A 120 kg orchard rover has a sprung swing arm at each wheel. One cross shaft carries a left and a right arm. Positions are from the shaft's middle.

- Chassis walls: 20 mm holes, outer faces at ±95 mm.
- Each arm turns 13.5° in all, on two plastic bushes of 20 mm bore, centred at 136 and 184 mm.
- Frame brackets: inner faces at ±225 mm, each held to the shaft's end by an M8 screw on the axis. Each sets 400 N down on it in a bump.
- Spacers between these parts slide on over the ends.
- Worst load from each arm: a tilting couple of 210 N m, with 650 N across the shaft.
- Mud, rain and fruit juice; no regular greasing.
- 20 a year.

The bushes need a smooth, hard surface that doesn't rust, so I take stainless 420 bar, bought already quenched and tempered. It is sawn, chamfered, tapped and ground centreless, with no heat treatment of our own.

The length is 450 mm, so both ends meet the brackets. The diameter is 19.95 mm all along: 0.05 mm of play lets bushes and spacers slide on from either end, and a plain cylinder suits centreless grinding. With so little play, sharp edges could shave the plastic bushes as they slide on. So each end has a chamfer of 1 mm at 45°, cut ahead of the grinding: its tip is 17.95 mm across and enters the 20 mm bores with 2 mm to spare.

The brackets rest on the shaft, so I count on no support from them. If couple, cross load and bracket load all add up at the chassis wall, they make 210 + 650 × 0.065 + 400 × 0.13 = 304 N m. On a section modulus of 780 mm³ that is 390 MPa, under the 600 MPa or so at which tempered 420 yields.

Each end has an M8 thread 20 mm deep, drilled 5 mm further for the tap.

The part in CadQuery (millimetres):

```python
"""Pivot shaft."""

import cadquery as cq

PITCH = {3: 0.5, 4: 0.7, 5: 0.8, 6: 1, 8: 1.25, 16: 1.5, 17: 1, 20: 1.5, 50: 1.5}  # coarse threads; fine from M16
TAP_DRILL = {3: 2.5, 4: 3.3, 5: 4.2, 6: 5, 8: 6.8, 16: 14.5, 20: 18.5, 50: 48.5}
SHAFT_D, SHAFT_PLAY, SHAFT_TAP = 20, 0.05, 20
SHAFT_LEAD = 1  # chamfer that leads the plastic bushes on from either end
FRAME_W = 450


def tap(workplane, size, depth):
    """A blind thread, drilled four pitches deeper."""
    return workplane.cboreHole(TAP_DRILL[size], size, depth, depth + 4 * PITCH[size])


shaft = (
    cq.Workplane("XY")
    .circle((SHAFT_D - SHAFT_PLAY) / 2)
    .extrude(FRAME_W / 2, both=True)
    .faces("<Z or >Z")
    .edges()
    .chamfer(SHAFT_LEAD)
)
for end in (">Z", "<Z"):
    shaft = tap(shaft.faces(end).workplane(origin=(0, 0, 0)), 8, SHAFT_TAP)

result = shaft
```
